A cartridge tray consists of two flat plastic plates, one above the other. Four of these pieces hold them apart, near the corners.

- The plates' inner faces stand 52 mm apart, equal at all four corners.
- An M4 screw comes through each plate on the piece's axis, from below and from above, and reaches 10.3 mm past the plate's inner face. The plates' holes are 4.5 mm.
- The tray carries up to 80 N. It is accelerated sideways at 3 m/s², which puts 24 N on the four together. One corner may take the whole weight when the tray is set down.
- Trays are washed in alcohol and warm water.
- Two trays belong to each machine: 2,400 pieces a year.

Washing rules out plain steel, and 2,400 a year with two tapped ends call for a steel that cuts freely: stainless 303. Bright bar of 8 mm needs no work on its outside. It is cut, and each end is faced, chamfered and tapped on the lathe, which also sets the 52 mm.

The M4 threads are 12 mm deep for screws that enter 10.3 mm, so the screws clamp the plates before they run out of thread. The drilled holes go three pitches deeper for the tap.

With 0.3 mm chamfers, each end bears on the plastic between 7.4 and 4.5 mm diameter, about 27 mm². The full 80 N on one corner gives 3 MPa. The screw presses much harder: tightened to 0.5 N m, an M4 pulls with about 625 N, which adds 23 MPa. The plates are acetal, which yields at about 65 MPa, so they bear the 26 MPa. The 2 N m usual for a stainless M4 would give over 90 MPa and crush them, so these screws are tightened to 0.5 N m and no more. Sideways, 6 N on each piece at half its length bends it with about 3 MPa. The diameter is set by the thread and the bearing face.

CAD program (FreeCAD, mm):

```python
"""Tray spacer."""

import FreeCAD as App
import Part
from FreeCAD import Vector

DOWN = Vector(0, 0, -1)
UP = Vector(0, 0, 1)
SPACER_D = 8
SPACER_L = 52
COARSE = {3: 0.5, 4: 0.7, 5: 0.8, 6: 1, 8: 1.25}


def tap(body, places, m, depth):
    """Blind threads, with the core hole three pitches deeper."""
    core = round(m - COARSE[m], 1)
    for point, out in places:
        body = body.cut(Part.makeCylinder(m / 2, depth, point, -out))
        body = body.cut(Part.makeCylinder(core / 2, depth + 3 * COARSE[m], point, -out))
    return body


spacer = Part.makeCylinder(SPACER_D / 2, SPACER_L)
spacer = spacer.makeChamfer(0.3, [e for e in spacer.Edges if isinstance(e.Curve, Part.Circle)])
spacer = tap(spacer, [(Vector(0, 0, 0), DOWN), (Vector(0, 0, SPACER_L), UP)], 4, 12)

result = spacer
Part.show(result)
```
